- This piece backs the soft palm skin of a prosthetic hand and passes grip load to the metal frame.
- Datum: wrist axis along y at x = 0, z = 28 mm; fingers toward −y.
- Skin's inner face, before its openings are cut: x −28.5 to 34.7, lowest z 8.8 at y = −15; x −32 to 42.9, lowest z 12.8 at y = −48.
- Frame floor: underside z = 16. In plan its edge on the thumb's side runs at x = −4.5 as far as y = −35.6, then from (−22.5, −35.6) to (−27.5, −54); the other edge runs through (24, −13), (32, −32) and (37, −47). Its spine, x −4.5 to 14, hangs to z = 12 as far as y = −34, and to z = 14.2 as far as y = −46.
- Skin's posts: 9 mm diameter at (−23, −51), (33, −45) and (20.2, −12). They should be gripped.
- Thumb opening: x below −5, y −35.4 to −8.4, up to z = 33, to be left free.
- Back shell: in plan, rim through (−24, −26) and (30, −21.5). No straight way for dirt through that seam.
- Load: about 75 N spread over the palm.
- Quantity: 200 a year.

A thin shell that follows a free-form skin on one side and a stepped frame on the other would need a costly mould. At 200 a year it is sintered in PA12, which needs no tool and no draft.

The wall is 1.2 mm and lies 0.1 mm inside the skin. On its own it would flex under 75 N, so two 1.2 mm ribs cross it at y = −21 and y = −38 and bear on the frame from below. Around the frame's floor the opening is 0.3 mm larger all round, and around the spine 0.6 mm, so the printed part drops on without fitting work.

The holes for the skin's posts are 8.5 mm across and open at the core's edge. The 9 mm posts are squeezed in, and they keep the skin in place while the hand is assembled. The corner of the core's plan at (−40, −50) is there for the hole at (−23, −51): with the corner at (−40, −44) the core's edge would pass only 0.5 mm beyond the hole's centre, and the mouth would be as good as the full 8.5 mm wide. Now it is 5.1 mm, and holds the post. The rim laps 0.8 to 1.5 mm under the back shell, and there the seam has no straight way through. An opening for the frame's floor with its corner at (−22.5, −35.6) would trim the lap to 0.2 mm near (−25.5, −45), which a sintered part's scatter of about 0.3 mm can use up. So the frame's designer is asked to move that corner to (−20.5, −35.6), and the opening is drawn to suit, for a lap of at least 0.9 mm on the thumb's side. The core fits only a frame with the moved corner. Beyond the core's ends, toward the wrist and toward the index finger, the core can't close the seam's 0.2 mm gap, and the back shell's designer is asked for a lip that reaches 1.5 mm under the skin there.

The part in CadQuery (millimetres):

```python
"""Palm core. The skin is pulled over it, and the skin's posts are squeezed into its holes. Its ribs bear on the frame, and its rim closes the seam from inside."""

import math
import cadquery as cq

STRETCH = 0.5  # the skin's posts are so much thicker than their holes are wide
KNUCKLES = {"index": (-27.2, -74.5, 24, -7), "middle": (-5.5, -80.7, 25, -3.3), "ring": (16, -77.6, 25, 2.6), "little": (36.4, -66.2, 23, 7.5)}
CHEEK_OUT = 8.7
SIDE_PLAY = 0.1
BACK_OUT = -9
SKIN = 1.8
PALM_ROWS = [(2.5, -24, 21.5, 9.5, 46.6, 2.9, 27), (3.6, -26.4, 24, 8, 48, 2.9, 27), (6.5, -28.6, 27.5, 7, 49.2, 2.9, 27), (15, -30.3, 36.5, 7, 49.4, (2.4, 3), 27),
             (24, -31.3, 39.2, 7, 49, (2.5, 3.2), 27), (37, -32.8, 42.6, 9, 48, (2.9, 4), 27), (48, -33.8, 44.7, 11, 46.8, (3.6, 5), 27),
             (59, -35.2, 46.3, 12, 45.5, (4.5, 6), 27), (70, -38.5, 49, 14.1, 44.4, (5, 6), 27), (84, -41, 51, 14.1, 43.2, (5, 6), 27)]
VALLEYS = [(-13.5, -17.4), (1.1, 4.2), (20.5, 26.5)]  # x of each valley between the knuckle ridges, at the two stations below
VALLEY_AT, VALLEY_START, VALLEY_DEPTH, VALLEY_W = (58, 78), 44, 2.2, 5.5
SEAM = [(-22.8, 1), (-23.5, -12), (-24, -26), (-24.3, -38), (-26.2, -47), (-29.8, -55), (-32.2, -61), (-31.6, -67.5), (-28, -72.7), (-23.5, -76), (-16.5, -79), (-4, -80),
        (5.6, -79.6), (15.6, -76.8), (25.8, -73.5), (35, -67.3), (41.3, -60.5), (43, -53), (40.8, -44.5), (35.4, -32), (30, -21.5), (25.2, -13), (23.6, 1)]
SEAM_Z = 31
WINDOW_X, WINDOW_Y, WINDOW_TOP, WINDOW_R = -5, (-35.4, -8.4), 33, 3  # the thumb swings in it
SHELL_SCREWS = [(-23, -51), (33, -45), (20.2, -12)]
POST_D = 9
PALM_CORE_T, PALM_LAP, PALM_CLEAR = 1.2, 1.5, 0.3  # the stiff core under the skin; its rim laps under the back shell
PALM_CORE_PLAN, PALM_RIBS_Y = [(-40, -8.5), (-40, -50), (-6, -59), (15, -59), (26, -48), (50, -48), (50, -8.5)], (-21, -38)  # the edge passes each post's hole by 3 mm or more beyond its centre, so that it grips
FLOOR_Z = 16
WALL_T = 3.8
INSIDE_R = 2.6
SEAT_HALF = 11.2
SPINE_X, SPINE_STEPS = (-4.5, 14), [(-34, 12), (-46, 14.2)]  # under the floor, from the wrist: y of each step's end, and its z
MOUNT_GAP = 0.9
FLANGE_Y = (-8.2, -4.5)
FLANGE_LEFT = -13.5
FLOOR_RIGHT, FLOOR_LEFT = [(37, -47), (32, -32), (24, -13), (19.5, FLANGE_Y[1])], [(SPINE_X[0], FLANGE_Y[0]), (SPINE_X[0], -35.6), (-20.5, -35.6), (-27.5, -54)]  # the corner at x = -20.5 is asked of the frame, for the rim's lap
SIDES = (-1, 1)


def corners(z, *points):
    """A closed outline at height z whose corners (x, y) or (x, y, r) are sharp or rounded."""
    spots = []
    for before, here, after in zip(points[-1:] + points[:-1], points, points[1:] + points[:1]):
        corner, r = cq.Vector(*here[:2]), (*here, 0)[2]
        if not r:
            spots.append([corner])
            continue
        a, b = (cq.Vector(*before[:2]) - corner).normalized(), (cq.Vector(*after[:2]) - corner).normalized()
        half = a.getAngle(b) / 2
        reach = r / math.tan(half)
        spots.append([corner + a * reach, corner + (a + b).normalized() * (r / math.sin(half) - r), corner + b * reach])
    start = spots[-1][-1]
    outline = cq.Workplane("XY", origin=(0, 0, z)).moveTo(start.x, start.y)
    for first, *arc in spots:
        outline = outline.lineTo(first.x, first.y)
        if arc:
            outline = outline.threePointArc(*((p.x, p.y) for p in arc))
    return outline.close()


def section(x, y0, y1, z0, z1, n, mid, count, relief):
    """The outline across X at x: y0 to y1 wide at height mid, z0 to z1 high; n is 2 for an ellipse and 6 for nearly a square; relief(x, y) sinks the top."""
    y, half, edges = (y0 + y1) / 2, (y1 - y0) / 2, []
    for high, power in zip((z1 - mid, z0 - mid), n):
        turns = [k * math.pi / 800 for k in range(801)]
        fine = [cq.Vector(x, y + half * math.copysign(abs(math.cos(t)) ** (2 / power), math.cos(t)), mid + high * round(math.sin(t), 12) ** (2 / power)) for t in turns]
        run = [0]
        for a, b in zip(fine, fine[1:]):
            run.append(run[-1] + (b - a).Length)
        points = []
        for k in range(1, count):
            s = run[-1] * k / count
            i = sum(length <= s for length in run) - 1
            points.append(fine[i] + (fine[i + 1] - fine[i]) * ((s - run[i]) / (run[i + 1] - run[i])))
        if high > 0:
            points = [p - cq.Vector(0, 0, relief(x, p.y)) for p in points]
        ways = [cq.Vector(0, 0, math.copysign(run[-1] / count, way * high)) for way in (1, -1)]
        edges.append(cq.Edge.makeSpline([fine[0], *points, fine[-1]], tangents=ways, parameters=list(range(count + 1)), scale=False))
    return cq.Wire.assembleEdges(edges)


def even(rows, count):
    """Rows at even steps, on curves that pass through the given ones and never overshoot them."""
    flat = [(*r[:5], *(r[5] if isinstance(r[5], tuple) else (r[5], r[5])), r[6]) for r in rows]
    steps = [math.hypot(b[0] - a[0], max(abs(v - u) for u, v in zip(a[1:5], b[1:5]))) for a, b in zip(flat, flat[1:])]
    rates = [[(v - u) / h for u, v in zip(a, b)] for a, b, h in zip(flat, flat[1:], steps)]
    slopes = [rates[0], *([2 * p * q / (p + q) if p * q > 0 else 0 for p, q in zip(a, b)] for a, b in zip(rates, rates[1:])), rates[-1]]
    out = []
    for i in range(count):
        s, k = i * sum(steps) / (count - 1), 0
        while k < len(steps) - 1 and s > steps[k]:
            s, k = s - steps[k], k + 1
        t, h = s / steps[k], steps[k]
        r = [(1 + 2 * t) * (1 - t) ** 2 * a + t * (1 - t) ** 2 * h * p + t * t * (3 - 2 * t) * b + t * t * (t - 1) * h * q for a, b, p, q in zip(flat[k], flat[k + 1], slopes[k], slopes[k + 1])]
        out.append((*r[:5], (r[5], r[6]), r[7]))
    return out


FINGER = {name: cq.Location((x, y, z), (0, 0, 1), fan - 90) for name, (x, y, z, fan) in KNUCKLES.items()}
SEAT_X = BACK_OUT - MOUNT_GAP  # the frame's face behind each finger


def at(place, x=0, y=0, z=0):
    return (place * cq.Location((x, y, z))).toTuple()[0]


def knuckle_line(x, forward, recessed, forward_r=0, recessed_r=0):
    """A stepped line in plan, x along each finger. Each step is so wide, and so rounded, on the side where that finger stands forward or is recessed."""
    out, back, end = (forward, forward_r), (recessed, recessed_r), (CHEEK_OUT, 0)
    sides = {"index": (end, back), "middle": (out, out), "ring": (back, out), "little": (back, end)}
    return [(*at(FINGER[name], x, side * half)[:2], r) for name, both in sides.items() for side, (half, r) in zip(SIDES, both)]


WALL_FRONT = knuckle_line(SEAT_X, CHEEK_OUT, SEAT_HALF, 0, INSIDE_R)
WALL_BACK = knuckle_line(SEAT_X - WALL_T, CHEEK_OUT - 2.5, CHEEK_OUT, INSIDE_R, 0)


def floor_outline(z):
    right, left = ([(*p, INSIDE_R) for p in points] for points in (FLOOR_RIGHT, FLOOR_LEFT))
    return corners(z, *WALL_FRONT, WALL_BACK[-1], *right, (FLANGE_LEFT, FLANGE_Y[1]), (FLANGE_LEFT, FLANGE_Y[0]), *left, WALL_BACK[0])


def spine_outline(z, end, grow=0):
    left, right = SPINE_X[0] - grow, SPINE_X[1] + grow
    return corners(z, (left, end - grow, INSIDE_R), (right, end - grow, INSIDE_R), (right, FLANGE_Y[1]), (left, FLANGE_Y[1]))


def valleys(along, x):
    fade = min(max((along - VALLEY_START) / (VALLEY_AT[1] - VALLEY_START), 0), 1)
    share = (along - VALLEY_AT[0]) / (VALLEY_AT[1] - VALLEY_AT[0])
    return VALLEY_DEPTH * fade * fade * (3 - 2 * fade) * sum(math.exp(-(((x - a - (b - a) * share) / VALLEY_W) ** 2)) for a, b in VALLEYS)


def palm_body(wall):
    """What lies wall below the skin of the hand."""
    rows = [(x, y0 + wall, y1 - wall, z0 + wall, z1 - wall, *rest) for x, y0, y1, z0, z1, *rest in PALM_ROWS]
    x, y0, y1, z0, z1, *rest = rows[2]
    rows = [(rows[0][0] + wall, y0 + 2, y1 - 3.5, z0 + 0.8, z1 - 1, *rest), (x + 1, y0, y1, z0, z1, *rest), *rows[3:]]
    loft = cq.Solid.makeLoft([section(*r, 36, valleys) for r in even(rows, 30)])
    return cq.Workplane(obj=loft).rotate((0, 0, 0), (0, 0, 1), -90)


def shell_zone(grow=0):
    ring = [cq.Vector(*p) for p in SEAM]
    ways = [(ring[min(k + 1, len(ring) - 1)] - ring[max(k - 1, 0)]).normalized() for k in range(len(ring))]
    seam = [(p.x + way.y * grow, p.y - way.x * grow) for p, way in zip(ring, ways)]
    return cq.Workplane("XY", origin=(0, 0, SEAM_Z - grow)).spline(seam).close().extrude(SEAM_Z)


def thumb_window():
    return (
        cq.Workplane("XY", origin=(WINDOW_X - 40, WINDOW_Y[0], WINDOW_TOP - 40))
        .box(40, WINDOW_Y[1] - WINDOW_Y[0], 40, centered=False)
        .edges()
        .fillet(WINDOW_R)
    )


skin = SKIN + SIDE_PLAY
hollow = palm_body(skin + PALM_CORE_T).translate((0, -PALM_CORE_T / 2, 0))
for y, top in zip(PALM_RIBS_Y, (FLOOR_Z, SEAM_Z)):
    hollow = hollow.cut(cq.Workplane("XY", origin=(0, y, 0)).box(100, PALM_CORE_T, top, centered=(True, True, False)))

core = (
    palm_body(skin)
    .intersect(cq.Workplane("XY").polyline(PALM_CORE_PLAN).close().extrude(2 * SEAM_Z))
    .cut(hollow)
    .cut(shell_zone(-PALM_LAP))
    .cut(thumb_window())
    .cut(floor_outline(FLOOR_Z).offset2D(PALM_CLEAR).extrude(2 * SEAM_Z))  # the frame's way in
)
for end, z in SPINE_STEPS:
    core = core.cut(spine_outline(z, end, 2 * PALM_CLEAR).extrude(SEAM_Z - z))
posts = (  # the skin's posts
    cq.Workplane("XY", origin=(0, 0, FLOOR_Z + PALM_CLEAR))
    .pushPoints(SHELL_SCREWS)
    .circle((POST_D - STRETCH) / 2)
    .extrude(-FLOOR_Z)
)

result = core.cut(posts)
```
